A centrifuge rotor carries its tubes in a ring round a central hub. If one leaks, nothing may get past the hub's rim to the shaft, even when the closed rotor is carried about. Please design the seal between that rim and the removable cover.

Measure from the flat seat in the hub. Round the seat runs a groove 33.6 mm across and 2 mm high; above it the hub's bore narrows to 32 mm. The closed cover's underside is flat and lies 4.2 mm above the seat. Snap legs under the cover reach out to 11.2 mm from the axis, so stay outside that.

The rotor turns at 13,300 rpm (1,393 rad/s), and the seal must not lift off the cover then. Users close the cover by hand many times a day, so it should yield easily. It has to come out for washing and survive 70% ethanol and a 121 °C autoclave. Quantity: 4,000 a year.

Silicone takes both the steam and the ethanol, and it is soft enough to be pressed into the groove and pulled out again. The foot is 33.6 mm across and passes a 32 mm opening, so it is squeezed by about 5% on the way in. It then sits 0.8 mm under the ledge all round.

The seal is 5 mm high in a 4.2 mm space, so the cover bends the lip by 0.8 mm. The lip tapers from 0.9 to 0.7 mm and leans about 40 degrees towards the axis. It therefore bends instead of being crushed, which keeps the closing force low.

The lean also settles what happens at speed. The lip weighs about 0.3 g, so it is thrown outward with 0.0003 × 0.014 × 1,393² = 8 N. That swings it upright, against the cover. A lip leaning outward would be laid flat and open a gap.

It is compression moulded, with the parting line at the top of the foot, 3 mm below the sealing edge.

CAD program (CadQuery, mm):

```python
"""Inner seal. Its lip leans in, so that spinning lifts it against the cover."""

import cadquery as cq

SEAL_FOOT = 2
SEAL_LOCK = 0.8
SEAL_H = 5
INNER_SEAL_R = 16

r = INNER_SEAL_R

result = (
    cq.Workplane("XZ")
    .polyline([
        (r - 3.2, 0),
        (r + SEAL_LOCK, 0),
        (r + SEAL_LOCK, SEAL_FOOT),
        (r - 0.2, SEAL_FOOT),
        (r - 2.9, SEAL_H),
        (r - 3.8, SEAL_H),
        (r - 1.7, SEAL_FOOT + 0.3),
        (r - 3.2, SEAL_FOOT - 0.6),
    ])
    .close()
    .revolve(360, (0, 0, 0), (0, 1, 0))
)
```
